Outer half of the left upper arm of a life-size robot figure. The arm holds one pose.

- Datum: the shoulder's axis where it meets the arm's middle plane. The two halves meet on that plane; the arm is 54 mm wide in all.
- Shoulder: a 16 mm square steel bar, set plumb, ends 21 mm outside the plane with an M5 thread in it. The arm hangs 4° off plumb, elbow forward.
- Elbow: 220 mm down the arm. The level forearm has a solid 30 x 30 tenon that passes through the elbow, its end rounded to a 27 mm radius.
- M4 threaded sleeves, hexagon 7, 20 long, lie across the plane at 145 mm and, inside the tenon, at 220 mm.
- An M5 nut, 8 across flats and 4.7 high, sits on the plane behind the arm's front wall, 168 mm down.
- Load: 100 N down on the forearm's tip, which is 22 N m at the shoulder, shared by both halves.
- Gold finish; 30 a year.

Sockets, bosses and a rounded skin in one piece, 30 times a year, suit PA12 printed from powder: no mould, and undercuts are free. It is filled and painted gold.

The half is a tray with 2.5 mm walls and edges rounded to 7 mm, 54 mm in radius at the shoulder and 28 down the arm. A solid 32 mm boss holds a 16.3 mm square socket, 21 mm deep and turned 4° so that the arm leans while the bar stands plumb. The head of the M5 screw bears on the 6 mm left outside it.

Half of the 22 N m bears on four faces of that socket. With the pressure rising toward the corners, it peaks at about 6 MPa, which nylon bears easily.

At the elbow, windows in front and back let the tenon run right through. The boss at 145 mm is recessed for half the threaded sleeve. A pocket on the seam traps the M5 nut between the two halves. It is 5 mm high, since 4.7 mm, like the nut, would leave no play in a print.

A hollow elbow would be too weak. The 100 N make 20.5 N m there, and the tenon's rounded end doesn't reach the upper edge of the rear window. So the front window's lower edge and the M4 screws hold it alone, 23 mm apart, with about 900 N on that edge. In each half this would push a sloping 2.5 mm wall outward with some 250 N, 12 mm from its root. Shared by 25 mm of wall, that is about 115 MPa, and PA12 breaks near 48. So the elbow is filled solid below the windows, 12.7 mm deep at the middle and from the seam to the outer wall. This block hangs from the wall beside the tenon, and each half's 450 N pulls some 16 mm inside that wall. At 2.5 mm the wall would see about 47 MPa, so it too is solid, 11.7 mm thick from the tenon's side to the outside, from the block up to the windows' upper edge. That leaves about 9 MPa. The inner half's designer is asked for the same block, solid wall and 5 mm pocket.

The part in FreeCAD (millimetres):

```python
"""Left arm outer."""

from math import sqrt
import FreeCAD as App
import Part
from FreeCAD import Vector

Y = Vector(0, 1, 0)
Z = Vector(0, 0, 1)
CLEAR = {3: 3.4, 4: 4.5, 5: 5.5, 6: 6.6, 8: 9, 10: 10.5}
SKIN = 2.5  # wall of the shells
PLAY = 0.3  # round what sits in a printed piece
LIMB_EDGE, BOSS = 7, 14
SHOULDER_BAR = 16
ARM_Y = 184
ARM_LEAN = 4
UPPER_ARM, ARM_W, ARM_R, SHOULDER_R, ARM_SCREW = 220, 54, 28, 54, 145
TENON_W = 30
TENON_H = 30
SEAM_SCREW, SEAM_NUT = UPPER_ARM - 52, (5, 8, 4.7)  # in the front of the upper arm; its nut: thread, flats, height
STANDOFF_L, STANDOFF_SEAT = 20, 8.6
SHOULDER_BAR_END = ARM_Y + ARM_W / 2 - 6


def rounded_block(outline, height, radius):
    """The outline extruded upwards, with its top edges rounded."""
    block = outline.extrude(Z * height)
    return block.makeFillet(radius, [e for e in block.Edges if e.CenterOfMass.z > height - 0.01])


def half_shell(outline, hollow, width, solid):
    """Half a limb: a tray that stands on its rim at z = 0, with a rounded outer edge; it isn't hollowed within the solid."""
    shell = rounded_block(outline, width / 2, LIMB_EDGE)
    room = rounded_block(hollow, width / 2 - SKIN, LIMB_EDGE - SKIN)
    return shell.cut(room.cut(solid))


def boss(shell, x, z0, z1, hole, d=BOSS):
    base = Vector(x, 0, z0)
    shell = shell.fuse(Part.makeCylinder(d / 2, z1 - z0 - 1, base))
    return shell.cut(Part.makeCylinder(hole / 2, z1 - z0, base))


def keyhole(head_r, neck, length, blend):
    """Outline of a limb: a round head at the origin, and a shaft along x to a round end."""
    reach = head_r + blend
    centre = Vector(sqrt(reach**2 - (neck + blend) ** 2), neck + blend, 0)  # of the upper blend
    on_head = centre * (head_r / reach)
    on_shaft = Vector(centre.x, neck, 0)
    middle = centre + ((on_head - centre) + (on_shaft - centre)).normalize() * blend
    end = Vector(length, neck, 0)

    def below(p):
        return Vector(p.x, -p.y, 0)

    curves = [
        Part.Arc(below(on_head), below(middle), below(on_shaft)),
        Part.LineSegment(below(on_shaft), below(end)),
        Part.Arc(below(end), Vector(length + neck, 0, 0), end),
        Part.LineSegment(end, on_shaft),
        Part.Arc(on_shaft, middle, on_head),
        Part.Arc(on_head, Vector(-head_r, 0, 0), below(on_head)),
    ]
    return Part.Face(Part.Wire([c.toShape() for c in curves]))


def standoff_boss(shell, x, top, foot=STANDOFF_L / 2 - 4):
    shell = boss(shell, x, foot, top, CLEAR[4])
    return shell.cut(Part.makeCylinder(STANDOFF_SEAT / 2, STANDOFF_L, Vector(x, 0, -STANDOFF_L / 2)))


top = ARM_W / 2
elbow = App.Placement(Vector(UPPER_ARM, 0, 0), App.Rotation(Z, ARM_LEAN))

# the elbow is solid from the windows' upper edge down
filled = Part.makeBox(2 * ARM_R, 4 * ARM_R, top, Vector(-TENON_H / 2 - PLAY, -2 * ARM_R, 0))
filled = filled.transformed(elbow.toMatrix())
shell = half_shell(
    keyhole(SHOULDER_R, ARM_R, UPPER_ARM, 20),
    keyhole(SHOULDER_R - SKIN, ARM_R - SKIN, UPPER_ARM, 20 + SKIN),
    ARM_W,
    filled,
)

# slot for the forearm's tenon, with a window at each end
slot_l, slot_w = TENON_H + 2 * PLAY, TENON_W + 2 * PLAY
slot = Part.makeBox(slot_l, 3 * ARM_R, slot_w, Vector(-slot_l / 2, -1.5 * ARM_R, -slot_w / 2))
shell = shell.cut(slot.transformed(elbow.toMatrix()))

shell = standoff_boss(shell, ARM_SCREW, top)
shell = boss(shell, UPPER_ARM, TENON_W / 2, top, CLEAR[4])

seat = SHOULDER_BAR_END - ARM_Y
shell = shell.fuse(Part.makeCylinder(SHOULDER_BAR, top - 1))
shell = shell.cut(Part.makeCylinder(CLEAR[5] / 2, top))
bar = SHOULDER_BAR + PLAY
socket = Part.makeBox(bar, bar, seat, Vector(-bar / 2, -bar / 2, 0))
shell = shell.cut(socket.rotated(Vector(0, 0, 0), Z, ARM_LEAN))

front, (_, flats, height) = -1, SEAM_NUT
height += PLAY  # the pocket's height
# the halves trap the seam screw's nut
nut_y = front * (ARM_R - SKIN - height / 2)
block_l, block_w = flats + 2 * SKIN, height + 2 * SKIN - 1
shell = shell.fuse(
    Part.makeBox(block_l, block_w, flats, Vector(SEAM_SCREW - block_l / 2, nut_y - block_w / 2, 0))
)
pocket_l, pocket_h = flats + PLAY, 1.2 * flats
shell = shell.cut(
    Part.makeBox(pocket_l, height, pocket_h, Vector(SEAM_SCREW - pocket_l / 2, nut_y - height / 2, -pocket_h / 2))
)
shell = shell.cut(Part.makeCylinder(CLEAR[5] / 2, ARM_R / 2, Vector(SEAM_SCREW, front * ARM_R, 0), Y * -front))

result = shell.removeSplitter()
Part.show(result)
```
